This deck separates a floor robot's brush unit from the dust bin above; x is left, y rearward, z up from the floor, and it stands on posts with tops at z 41, at (-108, -5), (-101, 25), (30, 26) and (92, 24). It seats a hand-lifted bin (x -95 to 17, y -34 to 29.5, underside z 44.6; a 2.4 mm wide key stands 3.4 mm out of its right side at y -18, and 14 mm wide lid hooks stand 2.5 mm out of its front and rear at x -39, down to z 81), passes a moving 43.6 x 17.6 throat at (-26, -21), and leads the bin's 40 x 14 port at (-68, 17.5) to a 44 x 15 shaft at (-68, 25), z 25; the port's flap swings down to z 30 on the way, and an upright wall of the robot at y 33 stands close behind. The brush unit moves 8.7 mm, guided by its 4 mm pin at (28, -25.5) and slots at (-103, -21) and (74, 15); a 16 mm gearmotor along x, its face at (21, -47, 55.5), lifts it by a 10 mm crank that stalls at 0.5 N m, and a 150 g blower lies at y 3, z 69.5 in rubber 38 mm across at x 24 and 52 at x 57.6; 200,000 a year.

So many things must line up here that one PC-ABS moulding is cheaper than brackets. The deck is 2.2 mm thick, from z 41 to 43.2, which leaves 1.4 mm under the bin for soft gaskets. Walls up to z 95.3 guide the bin with about 0.5 mm a side, and two 10 mm magnets hold it down.

The brush unit's pin slides in a tower with a 28.5 mm long bore. At a dry friction of 0.3 it jams under a push more than 28.5 / (2 x 0.3) = 48 mm from the pin. The crank lifts only 13 mm from it, but a bump under the rollers' right end pushes 120 mm from it. So the pin must be greased, with a silicone grease that PC-ABS stands: at a friction of 0.1 the limit is 28.5 / (2 x 0.1), or over 140 mm. Two pressed pins at the ends only stop it from turning.

The gearmotor is screwed down at its nose and tail. Beside it a ledge at z 46 stops the crank, whose level reach is 7.4 mm there, so it takes 0.5 N m / 7.4 mm = 68 N at stall. Round-bottomed cradles carry the blower's rubber.

The chute below the port slopes rearward to meet the shaft. The mould's core reaches that slope through the port, so no slide is needed.

The part in build123d (millimetres):

```python
"""Bin well. The deck over the brush unit, with the bin's well and the blower's cradle."""

from math import acos, atan2, cos, degrees, hypot, radians, sin
from build123d import *

SIDES = (1, -1)  # left, right
WALL, THIN, DRAFT = 2.4, 2.0, 0.6
COVE = 0.8
CLEAR = 3.3
BOSS = 6.4
PILOT_S = 1.75
SEAT = 0.991
DECK_Z = 98.5
DECK_UNDER = 95.5
MAGNET_D = 10
ROLLERS_Y = (-36, -6)
NIP_Y = sum(ROLLERS_Y) / 2
THROAT = (-46, -6, NIP_Y - 7, NIP_Y + 7)
BRUSH_GUIDES = [(-103, NIP_Y), (74, 15)]
GUIDE_BOSS_Z = 33
KING_PIN = (28, -25.5)
TOWER_Z = (47.5, 76)
GEARMOTOR = 16
GEARBOX_SCREW = -6
GEARMOTOR_SCREW = -42
CRANK_R = 10
CRANK_REST = -30
CRANK_TIP = 2.8
CRANK_DOWN = -12
BRUSH_LIFT_MOTOR = (21, -47, 55.5)
WELL_DECK, BIN, BIN_Z = (41, 43.2), (-95, 17, -34, 29.5), (44.6, 94)
WELL_POSTS = [(-108, -5), (-101, 25), (30, 26), (92, 24)]
PORT, CHIMNEY, CHIMNEY_TOP = (-88, -48, 10.5, 24.5), (-90, -46, 17.5, 32.7), 25  # the bin's port is as wide as the throat
BIN_MAGNETS, BIN_HOOK_X, BIN_LUG_Z, BIN_KEY = [(-72, -18), (-22, 16)], -39, 84, (-18, 3.4)
BLOWER_D, BLOWER_X, BLOWER_AXIS, BLOWER_RING_X = 48, (24, 80), (3, 69.5), 57.6


def polar(r, angle, at=(0, 0)):
    return at[0] + r * cos(radians(angle)), at[1] + r * sin(radians(angle))


def filled(wire):
    """The face within a closed line, looking up."""
    face = Face(wire)
    return face if face.normal_at().Z > 0 else -face


def outline(points, r=0):
    """A polygon; r, or a point's third figure, rounds its corners."""
    face = filled(Wire.make_polygon([p[:2] for p in points]))
    for p in points:
        if radius := p[2] if len(p) > 2 else r:
            face = face.fillet_2d(radius, [face.vertices().sort_by_distance((p[0], p[1], 0))[0]])
    return face


def rect(x0, x1, y0, y1, r=0, grow=0):
    x0, x1, y0, y1 = min(x0, x1) - grow, max(x0, x1) + grow, min(y0, y1) - grow, max(y0, y1) + grow
    return outline([(x0, y0), (x1, y0), (x1, y1), (x0, y1)], r)


def disc(d, at=(0, 0)):
    return Face(Wire.make_circle(d / 2, Plane((at[0], at[1], 0))))


def hull(*circles):
    """The outline drawn tight round circles (x, y, r), given anticlockwise."""
    ways = [degrees(atan2(b[1] - a[1], b[0] - a[0]) - acos((a[2] - b[2]) / hypot(b[0] - a[0], b[1] - a[1]))) for a, b in zip(circles, circles[1:] + circles[:1])]
    edges = []
    for k, (c, after) in enumerate(zip(circles, circles[1:] + circles[:1])):
        turn = (ways[k] - ways[k - 1]) % 360
        edges += [Edge.make_three_point_arc(*(polar(c[2], ways[k] - f * turn, c) for f in (1, 0.5, 0))), Edge.make_line(polar(c[2], ways[k], c), polar(after[2], ways[k], after))]
    return filled(Wire(edges))


def prism(sketch, z0, z1, draft=DRAFT):
    """The sketch extruded from z0 to z1; it narrows on the way by the draft."""
    solid = Solid.extrude(sketch.face().moved(Pos(0, 0, z0)), (0, 0, z1 - z0))
    sides = [f for f in solid.faces() if abs(f.normal_at().Z) < 0.5]
    return solid.draft(sides, Plane((0, 0, z0), z_dir=(0, 0, z1 - z0)), draft) if draft else solid


def block(x0, x1, y0, y1, z0, z1, r=0):
    return prism(rect(x0, x1, y0, y1, r), z0, z1, 0)


def rounded(solid, z, r):
    """The solid with the rim of its end at z rounded."""
    return solid.fillet(r, solid.edges().filter_by_position(Axis.Z, z - 0.01, z + 0.01))


def rooted(solid, z, r=COVE):
    """A wall, rib or boss from where it leaves a floor at z, with a cove round its root."""
    floor = block(-300, 300, -300, 300, z, z - 20 if solid.center().Z > z else z + 20)
    both = (floor + solid).solid()
    face = both.faces().filter_by_position(Axis.Z, z - 0.01, z + 0.01).sort_by(SortBy.AREA)[-1]
    return (both.fillet(r, face.inner_wires()[0].edges()) - floor).solid()


def rod(d, z0, z1, at=(0, 0), draft=0):
    return prism(disc(d, at), z0, z1, draft)


def along_x(sketch, x0, x1, draft=0):
    """A sketch of (y, z) extruded along x."""
    return Plane.YZ * prism(sketch, x0, x1, draft)


def boss(at, top, root, d=BOSS):
    return rod(d, top, root, at, -DRAFT)


def bore(d, z0, z1, at=(0, 0)):
    """A running hole, d wide where its two core pins meet."""
    return rod(d, (z0 + z1) / 2, z0, at, -0.5) + rod(d, (z0 + z1) / 2, z1, at, -0.5)


def cut(*features):
    add(features, mode=Mode.SUBTRACT)


def spot(place, *point):
    """Where a point of a placed piece lies."""
    return tuple((place * Pos(*point)).position)


def gearmotor_place(at, shaft):
    """A gearmotor: the origin in the middle of its face, z along the shaft, y up."""
    return Plane(at, Vector(0, 0, 1).cross(Vector(shaft)), shaft).location


def gearmotor_seat(place):
    """The points of a gearmotor's two screws on its seat."""
    return [spot(place, 0, -GEARMOTOR / 2, z) for z in (GEARBOX_SCREW, GEARMOTOR_SCREW)]


BRUSH_LIFT_PLACE = gearmotor_place(BRUSH_LIFT_MOTOR, (1, 0, 0))


def crank_stop(motor):
    """The plan and the height of the ledge on which a crank ends its way down, and finds its zero."""
    y, z = polar(CRANK_R, CRANK_REST + CRANK_DOWN, motor[1:])
    return rect(motor[0] - 5, motor[0] + 4.3, y - 2, y + 3), z - CRANK_TIP


BOOT_D = 38


def bin_key(grow=0):
    """The plan of the rib that lets the bin in one way round only."""
    y, reach = BIN_KEY
    return rect(BIN[0] - reach, BIN[0] + 1, y - 1.2, y + 1.2, grow=grow)


PORT_WAY = (*CHIMNEY[:2], PORT[2] - 1, PORT[3] + 1.6)


def spout(grow=0):
    """The chute from the bin's port to the shaft below it (CHIMNEY); its back is open, and the robot's wall at y 33 closes it."""
    z0, z1 = CHIMNEY_TOP + 0.2, WELL_DECK[0]
    side = outline([(PORT_WAY[2] - grow, z1), (CHIMNEY[2] - grow, z0), (CHIMNEY[3] - 0.3, z0), (CHIMNEY[3] - 0.3, z1)])
    width = lambda draft: prism(rect(*CHIMNEY[:2], 0, 40, grow=grow), z1, z0, draft)
    return along_x(side, -100, -40) & (width(DRAFT) if grow else width(DRAFT) + (width(-DRAFT) & block(-100, -40, PORT_WAY[3], 40, z0, z1)))


(z0, z1), (y, z) = WELL_DECK, BLOWER_AXIS
(nose, tail), (ledge, ledge_z) = gearmotor_seat(BRUSH_LIFT_PLACE), crank_stop(BRUSH_LIFT_MOTOR)
deck, cove = outline([(-113, -28), (-100, -28), (-100, -57), (20.5, -57), (20.5, -25.5), (81.5, -25.5), (81.5, 17), (98, 17), (98, 30), (84, 30), (84, 32.4), (-98, 32.4), (-101, 29.5), (-106, 25), (-104, 2), (-113, 2)]), (z1 - z0) / 2
with BuildPart() as part:
    add(prism(deck, z0, z1, 0))
    add([rooted(prism(rect(*BIN, 6, 2.9), z1, DECK_UNDER - 0.2, 0.5), z1, cove) & prism(deck, z1, DECK_Z, 0), spout(THIN)])
    cut(*(rod(5.8, z1, z1 + cove, p) for p in WELL_POSTS))
    cut(rounded(prism(rect(*BIN, 3.5, 0.1), z1, DECK_Z, -0.5), z1, cove), along_x(hull((y, z, 19), (y, z + 40, 20)), BIN[1] - 2, BIN[1] + 6), prism(rect(BIN_HOOK_X - 7.6, BIN_HOOK_X + 7.6, BIN[2] - 4, BIN[3] + 4), BIN_LUG_Z - 4, DECK_Z, -1))
    cut(prism(bin_key(0.3), z1, DECK_Z, -0.5), spout())
    # Seats for the magnets that hold the bin down, the crank's ledge and a cradle for the blower's boot
    add([*(boss(p, BIN_Z[0], z1 - 1, MAGNET_D + 4) for p in BIN_MAGNETS), prism(ledge, z0, ledge_z), rooted(prism(rect(BLOWER_X[0] + 1, BLOWER_X[0] + 3.4, y - 16, y + 16), z1 - 1, z - 8, 0.5), z1)])
    cut(*(rod(MAGNET_D + 0.1, BIN_Z[0] - 2, BIN_Z[0], p) for p in BIN_MAGNETS), along_x(disc(BOOT_D, BLOWER_AXIS), BLOWER_X[0], BLOWER_X[0] + 5))
    # Cradle for the blower's rubber ring
    add([rooted(prism(rect(BLOWER_RING_X + s * 4, BLOWER_RING_X + s * 6.4, y - 28.4, y + 28.4), z1 - 1, z - 2, 0.5), z1, 0.5) & prism(deck, z1, DECK_Z, 0) for s in SIDES])
    cut(along_x(disc(BLOWER_D + 2 * THIN, BLOWER_AXIS), BLOWER_RING_X - 8, BLOWER_RING_X + 8))
    # The tower in which the king pin slides; bosses for the end guides and the lift motor
    add([rod(13, z0, TOWER_Z[0] + THIN, KING_PIN, DRAFT), rod(8, z1, TOWER_Z[1], KING_PIN, DRAFT), *(rooted(boss(p, GUIDE_BOSS_Z, z0 + 1, 8), z0) for p in BRUSH_GUIDES), boss(nose[:2], nose[2], z1 - 1, 10), boss(tail[:2], tail[2], z1 - 1)])
    cut(rod(9.2, z0, TOWER_Z[0], KING_PIN, 1), bore(4.1, *TOWER_Z, KING_PIN), *(rod(4 * SEAT, GUIDE_BOSS_Z, z1, p) for p in BRUSH_GUIDES))
    cut(rod(6.4, z0, nose[2] - WALL, nose[:2], 1), rod(CLEAR, z0, nose[2], nose[:2]), rod(PILOT_S, z0, tail[2], tail[:2]))
    cut(prism(rect(*THROAT, 4.5, 2.6), z0, z1, 0), block(*PORT_WAY, z0, z1), *(rod(CLEAR, z0, z1, p) for p in WELL_POSTS))

result = part.part
```
